- Floor and rear wall of a small pump that hangs on a mast. All else is fixed to it, about 2.3 kg, centred some 75 mm in front of the wall.
- Datum: middle of the front panel's outer face, level with the floor's underside; x right, y rear, z up. The panel stands on the floor, so its lower edge is at z 1.5.
- Covers close round it: 111 mm wide inside, 154.5 high; wall's outer face at y 147.5. Cover screws M3 at each side, y 134, z 15.
- Floor, M4: two bearing plates at x ±49.5, y 48 and 112.
- Floor, M3: feet x ±36, y 14 and 134; front panel x ±15, y 14; hood x ±49.5, y 80; supply x -29.5 and 25.5, y 80.
- Wall, M4: mast clamp x ±14, z 78 and 112; ties x ±34, z 112.
- Wall openings (x, z): mains inlet 27.5 x 47.5 at 32, 31; socket 12 mm at -22, 26; earth stud M4 at 0, 16.
- A 25 W supply warms the inside.
- 120 a year.

Floor and wall in one bent sheet need no joint where the weight passes to the mast. I use 1.5 mm steel, laser-cut, bent and powder-coated; the many holes cost almost nothing in the laser.

The pump's moment is 2.3 x 9.81 x 0.075 = 1.7 N m. Over the clamp screws' 34 mm that is 50 N, shared by two screws. The ties stiffen the wall beside the clamp.

The floor is 111 mm wide and the wall 153 high, which leaves 1.5 mm under the cover. A tab 18 mm long is bent up at each side, between reliefs, for the cover's screw.

The holes for the tabs and rear feet are 4.2 mm and take pressed-in nuts, since no spanner reaches there later. The other screw holes are plain clearance holes, and the earth stud is pressed into a 4 mm one. That hole, and a ring 10 mm across round it on the wall's inside, must be masked from the powder: the 8 mm toothed washer under the earth tag has to bite on bare steel, or the case may not be earthed. Nine slots of 3 x 18 mm near the top of the wall let the warm air out.

The model, in FreeCAD:

```python
"""Pump chassis."""

import FreeCAD as App
import Part
from FreeCAD import Vector

UP = Vector(0, 0, 1)
BACK = Vector(0, 1, 0)
SIDES = (-1, 1)
SHEET, BEND_R = 1.5, 1.5
BEND_OUT = SHEET + BEND_R
RELIEF = 2  # beside a bent tab
CLEAR = {3: 3.4, 4: 4.5, 5: 5.5, 6: 6.6, 8: 9}
CLINCH_D = 4.2
INLET_CUT = (27.5, 47.5)
INLET_Z = 31
SOCKET_HOLE = 12
EARTH_M = 4
EARTH_BESIDE = 32
EARTH_Z = 16
SUPPLY_HOLES = 27.5

PUMP_W = 114
PUMP_D = 147.5
PUMP_H = 156
PUMP_HALF, PUMP_INSIDE = PUMP_W / 2 - SHEET, PUMP_H - SHEET
PUMP_FEET = [(s * 36, y) for y in (14, 134) for s in SIDES]
PUMP_COVER_SCREWS, PANEL_SCREWS = [(48, 24), (134, 15)], [(s * 15, 14) for s in SIDES]
CLAMP_SCREWS = [(s * 14, z) for s in SIDES for z in (78, 112)]
TIES = [(s * 34, 112) for s in SIDES]  # from the rear cheek to the wall beside the clamp
PUMP_INLET, PUMP_SOCKET = (32, INLET_Z), (-22, 26)  # a C13 cord, 34 wide, passes the mast
WELL = (52, 108)
CHEEK_T = 8
CHEEK_LEG = 12
WELL_Y = sum(WELL) / 2
PUMP_SUPPLY = (-2, WELL_Y)
HOOD_SCREWS = [(s * 49.5, WELL_Y) for s in SIDES]


def block(x, y, z):
    """A box between three pairs of coordinates."""
    return Part.makeBox(x[1] - x[0], y[1] - y[0], z[1] - z[0], Vector(x[0], y[0], z[0]))


def rounded(shape, middles, radius):
    """The shape with a fillet on each edge that has its middle at one of the points."""
    edges = [e for e in shape.Edges if any(e.CenterOfMass.distanceToPoint(m) < 0.01 for m in middles)]
    return shape.makeFillet(radius, edges)


def floor_holes(places, size):
    """Round openings through the floor, at (x, y)."""
    return [Part.makeCylinder(size / 2, SHEET, Vector(x, y, 0), UP) for x, y in places]


def wall_holes(places, size):
    """Round openings through the rear wall, at (x, z)."""
    return [Part.makeCylinder(size / 2, SHEET, Vector(x, PUMP_D - SHEET, z), BACK) for x, z in places]


def wall_window(x, z, size):
    """A square-cornered (width, height) opening through the rear wall."""
    w, h = size
    return block((x - w / 2, x + w / 2), (PUMP_D - SHEET, PUMP_D), (z - h / 2, z + h / 2))


def cheek_feet():
    return [(s * (PUMP_HALF - CHEEK_LEG / 2), y) for y in (WELL[0] - CHEEK_T / 2, WELL[1] + CHEEK_T / 2) for s in SIDES]


# Floor and rear wall
width = (-PUMP_HALF, PUMP_HALF)
top = PUMP_INSIDE - BEND_R
outer = rounded(block(width, (1, PUMP_D), (0, top)), [Vector(0, PUMP_D, 0)], BEND_OUT)
inner = rounded(block(width, (1, PUMP_D - SHEET), (SHEET, top)), [Vector(0, PUMP_D - SHEET, SHEET)], BEND_R)
chassis = outer.cut(inner)

# Tabs bent up from both edges of the floor, each between two reliefs
y, z = PUMP_COVER_SCREWS[1]
y0, y1, high = y - 12, y + 6, z + 7
relief_y = (y0 - RELIEF, y1 + RELIEF)
relief_x = PUMP_HALF - BEND_OUT - 1
chassis = chassis.cut([
    block((-PUMP_HALF, -relief_x), relief_y, (0, SHEET)),
    block((relief_x, PUMP_HALF), relief_y, (0, SHEET)),
])
middle = (y0 + y1) / 2
inside = PUMP_HALF - SHEET
outer = rounded(block(width, (y0, y1), (0, high)), [Vector(s * PUMP_HALF, middle, 0) for s in SIDES], BEND_OUT)
inner = rounded(block((-inside, inside), (y0, y1), (SHEET, high)), [Vector(s * inside, middle, SHEET) for s in SIDES], BEND_R)
chassis = chassis.fuse(outer.cut(inner)).removeSplitter()

openings = [Part.makeCylinder(CLINCH_D / 2, SHEET, Vector(s * PUMP_HALF, y, z), Vector(-s, 0, 0)) for s in SIDES]
openings += floor_holes(PUMP_FEET[2:], CLINCH_D)
openings += floor_holes(PUMP_FEET[:2] + PANEL_SCREWS + HOOD_SCREWS, CLEAR[3])
openings += floor_holes([(PUMP_SUPPLY[0] + s * SUPPLY_HOLES, WELL_Y) for s in SIDES], CLEAR[3])
openings += floor_holes(cheek_feet(), CLEAR[4])
openings += wall_holes(CLAMP_SCREWS + TIES, CLEAR[4])
openings.append(wall_window(*PUMP_INLET, INLET_CUT))
openings += wall_holes([PUMP_SOCKET], SOCKET_HOLE)
openings += wall_holes([(PUMP_INLET[0] - EARTH_BESIDE, EARTH_Z)], EARTH_M)
openings += [wall_window(x, 135, (3, 18)) for x in range(-36, 37, 9)]  # vents

result = chassis.cut(openings).removeSplitter()
Part.show(result)
```
